This axle carries the two free-running front wheels of a small tin toy on a smooth table. Measure from the toy's middle plane.

- Bearings: 1.9 mm punched holes in two steel plates, each from 6.30 to 6.76 mm out.
- Wheels: plastic, 12 mm diameter, pressed on after the axle has been slid through both plates. Their blind bores are 1.55 mm, open at 7.06 mm and bottom at 12.6 mm. The tread's middle is at 12.3 mm.
- The wheels must not work loose or wobble, and fitting them must not spoil the bearing holes or the journals.
- Load: 10 N on the axle when a child presses the toy down.
- Light oil, indoor use, 30,000 a year.

A plain stepped pin is quick work for a header, so I use C10C wire with its ends reduced in the die and then knurled, and a film of oil.

The middle is 1.8 mm and runs in the 1.9 mm holes. From just inside the wheels' hubs outward, each end is 1.6 mm over its knurl, a press fit in the 1.55 mm bores. The model shows the knurl as a plain cylinder. The step matters for assembly: the gripping ends pass the bearing holes with 0.3 mm to spare and can't scrape them. The total length is 25.2 mm, so the wheels are pushed on until the bores bottom on the axle's ends. That sets the track without a gauge. A 0.3 mm chamfer leads each end in.

Pressed down with 10 N, each wheel puts 5 N × 5.2 mm = 26 N mm on the 1.6 mm section at the step. At 0.40 mm³ that is 65 MPa, or 79 MPa if the knurl's grooves leave only 1.5 mm, well within this steel.

The model, in build123d:

```python
"""Front axle."""

from math import atan2, tan
from build123d import *

FRAME_X = 6.3
FRAME_T = 0.46
END_PLAY = 0.15
LEAD_IN = 0.3
AXLE_D = 1.8
AXLE_L = 25.2
AXLE_END_D = 1.6
HUB_X = FRAME_X + FRAME_T + 2 * END_PLAY


def turns(corners):
    """Each corner with the ways in and out of it, and its turn (left is positive)."""
    points = [Vector(c[0], c[1]) for c in corners]
    for k, corner in enumerate(corners):
        way_in = (points[k] - points[k - 1]).normalized()
        way_out = (points[(k + 1) % len(points)] - points[k]).normalized()
        turn = atan2(way_in.cross(way_out).Z, way_in.dot(way_out))
        yield points[k], corner[2] if len(corner) > 2 else 0, way_in, way_out, turn


def outline(corners, plane=Plane.XY):
    """The face inside an outline of lines and tangent arcs."""
    stops, edges = [], []
    for point, radius, way_in, way_out, turn in turns(corners):
        reach = radius * tan(abs(turn) / 2)
        stops.append((point - way_in * reach, point + way_out * reach))
        if reach:
            edges.append(Edge.make_tangent_arc(stops[-1][0], way_in, stops[-1][1]))
        else:
            edges.append(None)
    wire = []
    for k, arc in enumerate(edges):
        start, end = stops[k][1], stops[(k + 1) % len(stops)][0]
        wire += [arc] if arc else []
        wire += [Edge.make_line(start, end)] if (end - start).length > 1e-6 else []
    return plane * Face(Wire(wire))


def axle_profile(middle=()):
    """An axle steps down from its journals to the knurled ends that carry the wheels; each knurl is drawn as a plain cylinder of its outer diameter."""
    r, z, step = AXLE_END_D / 2, AXLE_L / 2, HUB_X - 0.1
    half = [(AXLE_D / 2, step - 0.1), (r, step + 0.1), (r, z - LEAD_IN), (r - LEAD_IN, z), (0, z)]
    return [(u, -v) for u, v in half[::-1]] + list(middle) + half


profile = axle_profile()

with BuildPart() as piece:
    revolve(outline(profile, Plane.XZ), axis=Axis.Z)

result = piece.part
```
